- The long member between the shoulder and elbow of a robot arm. Cables run through it.
- Datum: the tube's axis and one of its ends.
- At each end stands a flange with a collar 86 mm across. The collars are 273 mm apart, face to face.
- From each collar a spigot, 80.9 mm across and 22 mm long, reaches into the tube.
- A 3 mm pin locks each spigot, 11 mm from the tube's end, both pins on one line.
- Load: 150 N m of bending at peak, and up to 150 N m of twist, when the base joint starts or stops hard with this member upright and the forearm level.
- Its weight is part of what the shoulder must lift.
- Make 3,000 a year.

The tube must be stiff and light between two given collars. I make it as wide as the collars, 86 mm, and thin, because diameter adds stiffness faster than wall does. It is turned from 6061-T6 tube with an 80 mm bore, so the wall is 3 mm.

Each end is bored to 81 mm, 22.5 mm deep. That leaves a 0.05 mm glue line round the spigot and half a millimetre beyond its end, so the collar seats on the tube's face.

The wall is thinnest at these seats, 2.5 mm. There 150,000 / 13,300 = 11 MPa in bending, perhaps three times that beside the pin hole, which 6061-T6 bears easily. The glue sees about 150,000 / (π × 40.5² × 22) = 1.3 MPa in shear.

The twist adds 150,000 / (2 × 13,300) = 5.6 MPa of shear in the wall. Beside the pin hole both loads together reach perhaps 3 × 11 + 4 × 5.6 = 55 MPa, a fifth of the alloy's yield. In the glue the twist makes 150,000 / (2π × 40.5² × 22) = 0.7 MPa, square to the shear from bending, so 1.5 MPa in all, which a structural epoxy bears easily.

The 3 mm cross holes take the pins that lock the ends. The mouths are chamfered to lead the spigots in.

The model, in build123d:

```python
"""Upper arm tube."""

from build123d import *

UPPER_ARM = 425
STAR = 1.5
PIN_HEAD_T = 2.3
BOARD = 1.6
DISC = 0.8
ENCODER_GAP = 0.5
KEY_D = 3


class Joint:
    """Origin: where the port's axis (+x) crosses the joint's. The output looks to -z, the cap to +z. Heights follow from the stack."""

    def __init_subclass__(s):
        s.skirt = s.gap - s.low
        s.floor = s.web_z + s.web
        s.gear_thread = s.web + 3
        s.stack_z = s.web_z + s.coil + 1.5
        s.roof = s.stack_z + s.stack + s.coil + 1.5
        s.deck = s.roof + 3.5
        s.boss_z = s.roof + s.rear[2] + 1.3
        s.front_z = s.spline_z - 1 - s.front[2]
        s.clip_z = s.boss_z + 0.5
        s.star_z = s.clip_z + s.clip + s.washer
        s.wave_z = s.star_z + STAR + s.washer
        s.clip2_z = s.wave_z + s.wave
        s.shaft_top = s.clip2_z + s.clip + 3
        s.shaft_end, s.disc_bore = s.shaft_top - DISC, s.rear[0] - 0.1
        s.ring_z, s.ring_bore = s.shaft_top + ENCODER_GAP, s.tube_d - 1
        s.pin_z = s.star_z - 0.5 - PIN_HEAD_T
        s.solenoid_z = s.star_z + 3.5
        s.board_z = s.shaft_top + 4
        s.cap_seat = s.board_z + BOARD + s.standoff
        s.tie_x, s.tie_z = s.sleeve + 2.5, s.deck - 5.5


class Large(Joint):
    """Base, shoulder and elbow."""
    name, flanged = "Large", False
    r, neck, inside = 58, 57, 54.5  # radii of the barrel, the port and the room under the cap
    low, port, gap, pale = 66.35, 69.5, 9.2, 3.2  # to the neighbour's shoulder, to the port's own; the seam, and its pale share
    rim, slant = 38, 22.5  # plane on which the cap sits
    top, taper, round_tall, round_short = 69, 4, 14, 2.5  # cap
    lip_d, lip_len, spigot, play = 109, 11.5, 103, 0.09  # the port's lip over the next output flange
    port_floor = 25
    m, seam_n, seam_screw = 4, 10, 10
    gear_d, gear_pcd, gear_n, gear_screw = 110, 102, 12, 35  # strain wave reducer of size 25
    spline_d, spline_pcd, spline_n, spline_screw, race_d, hat_d = 85, 77, 16, 16, 89, 62
    spline_z, race_z, hat_z = -54, -43, -20
    web_z, web = -17, 7  # the wall that the reducer is screwed to
    motor_d, stack, coil, air_d, rotor_bore, sleeve = 80, 20, 5, 54, 42, 43.5
    front, rear, seal = (30, 42, 7), (35, 44, 5), (35, 45, 5)  # bearings 6806 and 6707, lip seal
    bore, cam_d, cam_flats, brake_flats = 25, 33, 31, 32.6  # motor shaft
    tube_d, tube_bore, hub_d, hub_z = 22, 19, 32, -72  # cable tube
    clip, groove, clip_w, washer, washer_d, wave = 1.5, 33, 3.9, 1.5, 45, 1.4  # brake stack
    star_r, lug_r, lug_root, pin_r, brake_angle = 22, 25, 7, 46, 90
    # The brake's wave spring: thickness and waves, force, free height. Bronze on phosphated steel under a film of MoS2 paste has a friction of 0.12,
    # so the star slips at 1.44 N m, 145 at the joint.
    clutch, clutch_newtons, clutch_free = (0.6, 4), 300, 2.1
    disc_d, ring_d = 54, 34  # encoders
    post_r, posts = 47, (45, 135, -135, -45)  # the cap's screws
    board_r, eye, standoff, bus_d = 51, 16, 20, 4.2
    rated, peak = 108, 150
    peak_amps = 15.6  # at 0.136 N m an ampere, through a gear that passes on 70%


class Flanged(Large):
    """Shoulder and elbow housings: the port is faced and tapped for the upper arm."""
    flanged, port, port_floor = True, 67, 21


ARM_D = 86
ARM_BORE = 80
ARM_COLLAR = 9
ARM_SEAT = 81
ARM_GRIP = 22
ARM_LEN = UPPER_ARM - 2 * (Flanged.port + ARM_COLLAR)
TUBE_PIN_AT = 11
ARM_TUBE = ARM_D, ARM_BORE, ARM_SEAT, ARM_GRIP + 0.5, ARM_LEN
UNDER = (Align.CENTER, Align.CENTER, Align.MAX)
CUT = Mode.SUBTRACT
ALONG_X = Rot(0, 90, 0)


def radial(r, angle, z):
    """A place on a cylinder whose z looks outward."""
    return Rot(0, 0, angle) * Pos(r, 0, z) * ALONG_X


def section(points):
    """Half section of a turned piece from (radius, z); a third number chamfers that corner, or rounds it if negative."""
    with BuildSketch() as sketch:
        Polygon(*[p[:2] for p in points], align=None)
        for r, z, size in [p for p in points if len(p) == 3]:
            (chamfer if size > 0 else fillet)(sketch.vertices().sort_by_distance((r, z))[0], abs(size))
    return Plane.XZ * sketch.face()


def drill(places, d, depth):
    """Holes along -z of each place, in the piece that is being built."""
    with Locations(*places):
        Cylinder(d / 2, depth, align=UNDER, mode=CUT)


def tube_corners(outside, bore, seat, deep, length):
    end = [(bore / 2, deep), (seat / 2, deep), (seat / 2, 0, 0.4), (outside / 2, 0)]
    return end + [(p[0], length - p[1], *p[2:]) for p in end[::-1]]


def link_tube(outside, bore, seat, deep, length):
    """Bored at each end for the spigot that is bonded and pinned in it"""
    with BuildPart() as piece:
        revolve(section(tube_corners(outside, bore, seat, deep, length)), Axis.Z)
        drill([radial(outside / 2 + 1, 0, z) for z in (TUBE_PIN_AT, length - TUBE_PIN_AT)], KEY_D, 5)
    return piece.part


result = link_tube(*ARM_TUBE)
```
